- Carries the push of an air bellows, and the return push of a spring, to a lever's roller in a vacuum gripper.
- Datum: the bellows' moving end, s = 0, with the wafer gripped; s grows away from the bellows.
- Bellows: Ø8, bore Ø4, welded on. Inside it a fixed stop stands at s = −15.5.
- Spring: inside Ø6.1, from s = 2.25 to 14.25; 11 to 13 N.
- Bearings, bore Ø4: s = 11.25 to 16.75 and 27.25 to 33.25. The first one's Ø6 nose is also the opening stop.
- Roller: Ø5, centred at s = 39.75, entering from one side and ending 0.15 mm past the rod's axis; its pin ends 0.25 mm past.
- Travel: 2.1 mm to open, 0.77 mm back when empty, stopped at both ends.
- Air thrust 20 N; the long bellows must not buckle sideways.
- Vacuum outside the bellows, 15 to 80 °C; 60 a year.

One turned piece of 316L does it all, and it welds to the bellows. The Ø8 head closes the bellows and seats the spring. It has a 0.25 mm weld lip with a relief behind it, and a Ø6 pilot that centres the coils.

Steps set both stops. A Ø5 shoulder ends at s = 9.15 and meets the bearing's nose after 2.1 mm. Inside the bellows, a Ø3.5 stem 14.73 mm long meets the fixed stop after 0.77 mm. The same stem keeps the bellows from buckling, with 0.25 mm round it.

The sliding part is Ø3.96 in Ø4 bearings. The roller's notch is 5.08 mm wide, which leaves 0.08 mm of play, and goes 0.6 mm past the axis to clear the pin. A web 1.38 mm high remains. It carries the closing pull, because the spring draws the roller along by the 2.2 mm of full rod left beyond the notch.

CAD program (FreeCAD, mm):

```python
"""Push rod. Its head closes the bellows and seats the spring; its notch takes the roller."""

from math import radians, sin

import FreeCAD as App
import Part
from FreeCAD import Vector

EDGE_BREAK = 0.3
PLAY = 0.04
LONG_ARM, SHORT_ARM = 20, 11
SHUT_A, OPEN_A = -4, 11  # the lever's angles when empty and when open; at 0 the wafer is gripped
YOKE_W, YOKE_PAST = 5.08, 0.6  # the rod's notch for the roller, and how far it goes past the axis
FLANGE_Y = 44
FLANGE_L = 14
BELLOWS_D, BELLOWS_BORE, BELLOWS_L = 8, 4, 16
LIP_T, RELIEF_D, RELIEF_W, SPIGOT_L = 0.25, 6.5, 1, 0.5  # the weld end; the bellows' fixed end is welded to one like it
ROD_D, ROD_L, CAP_T, STOP_D = 4, 44.5, 2.25, 5
STEM_D = 3.5  # inside the bellows, against squirm
SPRING_L = 12
PILOT_D = 6
ROD_PILOT_L = 1
SEAT_PILOT_L = 3
ROD_SHUT, ROD_OPEN = (SHORT_ARM * sin(radians(a)) for a in (SHUT_A, OPEN_A))
STUB_L = LIP_T + RELIEF_W
SPIGOT_D = BELLOWS_BORE - PLAY
STUB_Y = FLANGE_Y - FLANGE_L / 2 - STUB_L
CAP_Y = STUB_Y - BELLOWS_L
STEM_L = BELLOWS_L - SPIGOT_L + ROD_SHUT  # shut stop: the stem meets the fixed stop inside the bellows
STOP_L = CAP_T + SPRING_L - SEAT_PILOT_L - ROD_OPEN  # open stop: the rod's shoulder meets the first bearing's nose


def weld_end():
    """A thin lip with a heat relief behind it, and a spigot that centres the bellows, which lies below z = 0."""
    lip = Part.makeCylinder(BELLOWS_D / 2, LIP_T)
    relief = Part.makeCylinder(RELIEF_D / 2, STUB_L)
    spigot = Part.makeCylinder(SPIGOT_D / 2, SPIGOT_L, Vector(0, 0, -SPIGOT_L))
    return lip.multiFuse([relief, spigot]).removeSplitter()


parts = [Part.makeCylinder(BELLOWS_D / 2, CAP_T - STUB_L, Vector(0, 0, STUB_L))]
for diameter, length in ((PILOT_D, CAP_T + ROD_PILOT_L), (STOP_D, STOP_L), (ROD_D - PLAY, ROD_L)):
    parts.append(Part.makeCylinder(diameter / 2, length))
parts.append(Part.makeCylinder(STEM_D / 2, STEM_L, Vector(0, 0, -STEM_L)))
rod = weld_end().multiFuse(parts).removeSplitter()

rims = sorted(rod.Edges, key=lambda e: e.CenterOfMass.z)
rod = rod.makeChamfer(EDGE_BREAK, [rims[0], rims[-1]])

notch = Part.makeBox(
    BELLOWS_D, ROD_D, YOKE_W,
    Vector(-BELLOWS_D / 2, YOKE_PAST - ROD_D, CAP_Y + LONG_ARM - YOKE_W / 2),
)
result = rod.cut(notch).removeSplitter()
Part.show(result)
```
